- One of a pair of equal pulleys that carry a drive along the side of a robot's wrist. The belt is HTD 5M, 9 mm wide, and each pulley has 20 teeth.
- Distances are from the outer face of the shaft's ball bearing, whose inner ring is 13.8 mm across.
- Shaft: 10 mm spline, module 0.5, 18 teeth, from 5 mm to its end at 14.8 mm, with an M4 thread in the end.
- Belt: from 5.4 to 14.4 mm. It is fitted after the pulleys.
- Screw heads round the bearing stand up to 3.8 mm high, outside radius 18.7 mm.
- A cover closes the space at 19 mm, over any end screw.
- The bearing must not be loaded along the shaft by the way the pulley is held.
- 0.8 Nm, up to 5,500 rpm; dry.
- 1,600 a year.

Holding the pulley without pushing on the bearing is the main point. I make it 14.5 mm long in a space of 14.8 mm. A separate 1 mm disc is screwed against the end of the shaft, not against the pulley, so 0.3 mm of end play always remains.

That disc is also the belt's outer rim. With it off, the belt slides straight on. The inner rim is part of the pulley, 35 mm across and 1.5 mm thick, and passes inside the ring of screw heads. Below it a 13 mm boss reaches toward the bearing, small enough to touch only the inner ring.

Twenty teeth give 30.7 mm across the tips. The grooves are 9.8 mm long for the 9 mm belt, and run out at the open end, where the cutter can leave.

The whole bore is broached to fit the spline, which carries the torque. I turn the blank from 7075-T6 for low inertia, and hard anodise it against belt wear, with the bore plugged. A 0.04 mm coat would add 0.02 mm to each flank of the spline, which has less than 0.01 mm of play, and the pulley would no longer slide on.

CAD program (CadQuery, mm):

```python
"""Wrist pulley."""

import math
import cadquery as cq

BELT_PITCH = 5
GROOVE_R = 1.65
GROOVE_DEEP = 2.15
GROOVE_TIP = 0.5
SMALL_TEETH = 20
SMALL_PULLEY = round(SMALL_TEETH * BELT_PITCH / math.pi - 1.14, 1)
SPLINE_M = 0.5
SPLINE_PLAY = 0.02
SPLINE_FLANK = ((-1.25, 0.35), (1, 0.11))  # height in modules, and half a tooth in pitches; straight flanks for involutes
SHAFT_D = 10
SPLINE_BORE = SHAFT_D - 2 * SPLINE_M
SPLINE_TEETH = round(SHAFT_D / SPLINE_M) - 2
RIM_D = 35
WRIST_END_PLAY = 0.3  # a wrist pulley's rim seats on the shaft's end, so that its screw never loads the bearings
HUB_D = 13
RIM_Z = (3, 4.5)
GROOVES_Z = 5
TOP = 14.8
BREAK = 0.3


def polar(r, angle, about=(0, 0)):
    return (about[0] + r * math.cos(math.radians(angle)), about[1] + r * math.sin(math.radians(angle)))


def teeth_outline(module, teeth, flank, play=0):
    sides = [*[(height, -half) for height, half in flank], *flank[::-1]]
    return [polar(module * (teeth / 2 + height) + play, 360 * (k + half) / teeth) for k in range(teeth) for height, half in sides]


def groove_arcs(r):
    """One HTD groove as three arcs (start, middle, end): a rounded tip, the round bottom and the other tip."""
    bottom, tip, apart = r - GROOVE_DEEP + GROOVE_R, r - GROOVE_TIP, GROOVE_R + GROOVE_TIP
    spread = math.degrees(math.acos((bottom ** 2 + tip ** 2 - apart ** 2) / (2 * bottom * tip)))
    centre = polar(tip, spread)
    flank = math.degrees(math.atan2(-centre[1], bottom - centre[0]))
    arc = [polar(GROOVE_TIP, a, centre) for a in (spread, (spread + flank) / 2, flank)]
    other = [(x, -y) for x, y in arc[::-1]]
    return [arc, [arc[2], (bottom - GROOVE_R, 0), other[0]], other]


# (radius, height) points, with the four edges at the ends chamfered
hub_r, rim_r, pulley_r, bore_r = HUB_D / 2, RIM_D / 2, SMALL_PULLEY / 2, SPLINE_BORE / 2
profile = [
    (hub_r - BREAK, WRIST_END_PLAY),
    (hub_r, WRIST_END_PLAY + BREAK),
    (hub_r, RIM_Z[0]),
    (rim_r, RIM_Z[0]),
    (rim_r, RIM_Z[1]),
    (pulley_r, RIM_Z[1]),
    (pulley_r, TOP - BREAK),
    (pulley_r - BREAK, TOP),
    (bore_r + BREAK, TOP),
    (bore_r, TOP - BREAK),
    (bore_r, WRIST_END_PLAY + BREAK),
    (bore_r + BREAK, WRIST_END_PLAY),
]
piece = cq.Workplane("XZ").polyline(profile).close().revolve(360, (0, 0, 0), (0, 1, 0))

# belt grooves
arcs = groove_arcs(pulley_r)
groove = (
    cq.Workplane("XY", origin=(-0.01, 0, GROOVES_Z))
    .moveTo(*arcs[0][0])
    .threePointArc(*arcs[0][1:])
    .threePointArc(*arcs[1][1:])
    .threePointArc(*arcs[2][1:])
    .lineTo(pulley_r + 2, 0)
    .close()
    .extrude(TOP - GROOVES_Z)
)
for k in range(SMALL_TEETH):
    piece = piece.cut(groove.rotate((0, 0, 0), (0, 0, 1), 360 * k / SMALL_TEETH))

# splined hole
splines = (
    cq.Workplane("XY", origin=(0, 0, WRIST_END_PLAY))
    .polyline(teeth_outline(SPLINE_M, SPLINE_TEETH, SPLINE_FLANK, 2 * SPLINE_PLAY))
    .close()
    .extrude(TOP - WRIST_END_PLAY)
)

result = piece.cut(splines)
```
